This is the inner half of the joint by which a spray drone's arm folds 116° sideways; positions are from the hinge pin's plane, along the arm's axis. The arm's 39 mm round neck ends 22 mm inboard and has M4 threads in both sides 40 mm inboard; the pin is a 6 x 16 mm shoulder screw (10 mm head, M5 x 6 thread), vertical, 14 mm off the axis on the folding side, run down on springs to set the friction and then secured. The outer half butts on the pin's plane with a knuckle from 5.2 mm below to 6.5 mm above the axis, a locking sleeve with an M48 x 2 internal thread starts 17 mm inboard and covers the pin, and two 4.5 mm leads, a 2.5 mm lead and a 6 mm hose pass through; locked, the joint bears 54 N m of vertical bending in wet spray, and 1,800 are made a year.

Most of this part is round, so it is turned from 7075-T6 bar, and the knuckle is then milled.

A 44 mm collar takes the neck in a 39.4 mm bore, 37 mm deep, which leaves 0.2 mm for glue. Short M4 screws enter through 4.3 mm holes from each side and back the glue, so no bolt crosses the leads' way. The sleeve gets 13 mm of M48 x 2 thread.

The end wall is 11.5 mm thick. Its 13 x 24 mm slot is 4.5 mm off the axis, away from the pin, so the leads bend 18.5 mm from it; a 1 mm chamfer eases their edge. The flat face at the pin's plane stops the arm straight, and a slanting face stops it at 116°.

The knuckle's slot is 12.5 mm high. Above it a 10.1 mm bore guides the pin's head, which can move down as the friction is set. Below are a 6.1 mm bore and the M5 thread. An M3 set screw from the side locks the pin.

The model, in build123d:

```python
"""Hinge fork."""

import math
from build123d import *

LEAD_IN = 0.5
NECK_D = 39
COLLAR_D, FORK_L, FORK_SOCKET, FORK_COVERED = 44, 59, 37, 17
FOLD, PIN_Y = 116, 14
PIN_D, PIN_L, PIN_HEAD, PIN_THREAD, PIN_PLAY = 6, 16, (10, 4.5), (5, 6), 0.1  # a shoulder screw
KNUCKLE_R = 7.3
KNUCKLE_FILLET = 3.2
KNUCKLE_ROOM = 10
KNUCKLE_SLOT = (-5.5, 7)
DISC_T = 0.7
DISC_H = 1
DISCS = 3
DISC_SQUEEZE = 0.2
DISC_Z = 4.35
PIN_TRAVEL = 0.75
PIN_LOCK = (3, 3)
PIN_LOCK_Z = -7.9
PIN_Z = DISC_Z + DISC_H + (DISCS - 1) * DISC_T - DISC_SQUEEZE
PIN_FLOOR = PIN_Z - PIN_L - PIN_TRAVEL
WAY, WAY_Y, WAY_CHAMFER = (13, 24), -4.5, 1  # hose and leads stand one over another in it, and bend at R18.5 about the pin
END_WALL = 11.5
FORK_BORE = 36
NECK_GAP = 0.4
LOCK_D = 48
LOCK_L = 13
LOCK_X = (LOCK_D - COLLAR_D) / 2 - FORK_COVERED
HEAD_D = 45.5
FORK_BOLT_X = -40
SPOT_D = 8.5
SPOT_Y = 21.6
CROSS_HOLE = 4.3  # ISO 273 fine: these screws clock the glued neck to 0.4 degrees each way
BASE = (Align.CENTER, Align.CENTER, Align.MIN)


def polar(r, angle, across=0.0):
    c, s = math.cos(math.radians(angle)), math.sin(math.radians(angle))
    return r * c - across * s, r * s + across * c


def turned_x(profile):
    """A solid about x from its corners (radius, x)."""
    with BuildPart() as part:
        with BuildSketch():
            Polygon(*[(x, r) for r, x in profile], align=None)
        revolve(axis=Axis.X)
    return part.part


def outline(corners, radius=0.0):
    if sum(a[0] * b[1] - a[1] * b[0] for a, b in zip(corners, corners[1:] + corners[:1])) < 0:
        corners = corners[::-1]
    with BuildSketch() as sketch:
        Polygon(*corners, align=None)
        if radius:
            fillet(sketch.vertices(), radius)
    return sketch.sketch


def holes(places, d):
    with BuildSketch() as sketch:
        with Locations(*places):
            Circle(d / 2)
    return sketch.sketch


def knuckle_plan(side):
    """One half of the joint from above: side -1 the fork, 1 the tongue. Butt faces stop it straight, relief faces folded."""
    dx, dy = polar(25, 90 - FOLD / 2)
    with BuildSketch() as plan:
        add(outline([(0, -28), (0, PIN_Y), (side * dx, PIN_Y + dy), (side * 110, PIN_Y + dy), (side * 110, -28)]))
        with Locations((0, PIN_Y)):
            Circle(KNUCKLE_R)
        roots = [Vector(0, PIN_Y - KNUCKLE_R), Vector(0, PIN_Y) + Vector(side * dx, dy).normalized() * KNUCKLE_R]
        fillet([plan.vertices().sort_by_distance(p)[0] for p in roots], KNUCKLE_FILLET)
    return plan.sketch


def cross_hole(x):
    """For a screw through each side of a collar, with a flat under its head."""
    with BuildPart() as drilled:
        with Locations(*[Pos(x, s * SPOT_Y, 0) * Rot(-s * 90, 0, 0) for s in (1, -1)]):
            Cylinder(SPOT_D / 2, 2, align=BASE)
        with Locations((x, 0, 0)):
            Cylinder(CROSS_HOLE / 2, COLLAR_D, rotation=(90, 0, 0))
    return drilled.part


def way_section(grow=0.0):
    """Across the arm: y, z."""
    with BuildSketch() as sketch:
        with Locations((WAY_Y, 0)):
            SlotOverall(WAY[1] + 2 * grow, WAY[0] + 2 * grow, rotation=90)
    return sketch.sketch


def lead_way(side):
    """Through the end wall of the fork (side -1) or the tongue (1), with a chamfer where the leads bend."""
    with BuildPart() as way:
        loft([Plane.YZ * way_section(WAY_CHAMFER), Plane.YZ.offset(side * WAY_CHAMFER) * way_section()], ruled=True)
        extrude(Plane.YZ * way_section(), END_WALL, dir=(side, 0, 0))
    return way.part


def fork_profiles():
    """Outside and inside, from the socket's mouth."""
    r, lock, head, socket, floor, nose = COLLAR_D / 2, LOCK_D / 2, HEAD_D / 2, (NECK_D + NECK_GAP) / 2, FORK_SOCKET - FORK_L, KNUCKLE_R + 0.5
    outside = [(r - 1, -FORK_L), (r, 1 - FORK_L), (r, -FORK_COVERED), (lock, LOCK_X), (lock, LOCK_X + LOCK_L), (head, LOCK_X + LOCK_L + lock - head), (head, nose)]
    inside = [(socket + LEAD_IN, -FORK_L), (socket, LEAD_IN - FORK_L), (socket, floor), (FORK_BORE / 2, floor), (FORK_BORE / 2, -END_WALL), (0, -END_WALL), (0, nose)]
    return outside, inside


outside, inside = fork_profiles()
floor, roof = KNUCKLE_SLOT
with BuildPart() as fork:
    add(turned_x(outside + inside[::-1]))
    extrude(knuckle_plan(-1), COLLAR_D, both=True, mode=Mode.INTERSECT)
    add(lead_way(-1), mode=Mode.SUBTRACT)
    with Locations((-KNUCKLE_ROOM, 0, floor)):
        Box(30, 30, roof - floor, align=Align.MIN, mode=Mode.SUBTRACT)
    extrude(holes([(0, PIN_Y)], PIN_HEAD[0] + PIN_PLAY), COLLAR_D, mode=Mode.SUBTRACT)
    extrude(holes([(0, PIN_Y)], PIN_D + PIN_PLAY), PIN_FLOOR, mode=Mode.SUBTRACT)
    extrude(holes([(0, PIN_Y)], PIN_THREAD[0]), -COLLAR_D, mode=Mode.SUBTRACT)
    with Locations((0, PIN_Y, PIN_LOCK_Z)):
        Cylinder(PIN_LOCK[0] / 2, 2 * KNUCKLE_R, rotation=(-90, 0, 0), align=BASE, mode=Mode.SUBTRACT)
    add(cross_hole(FORK_BOLT_X), mode=Mode.SUBTRACT)

result = fork.part
```
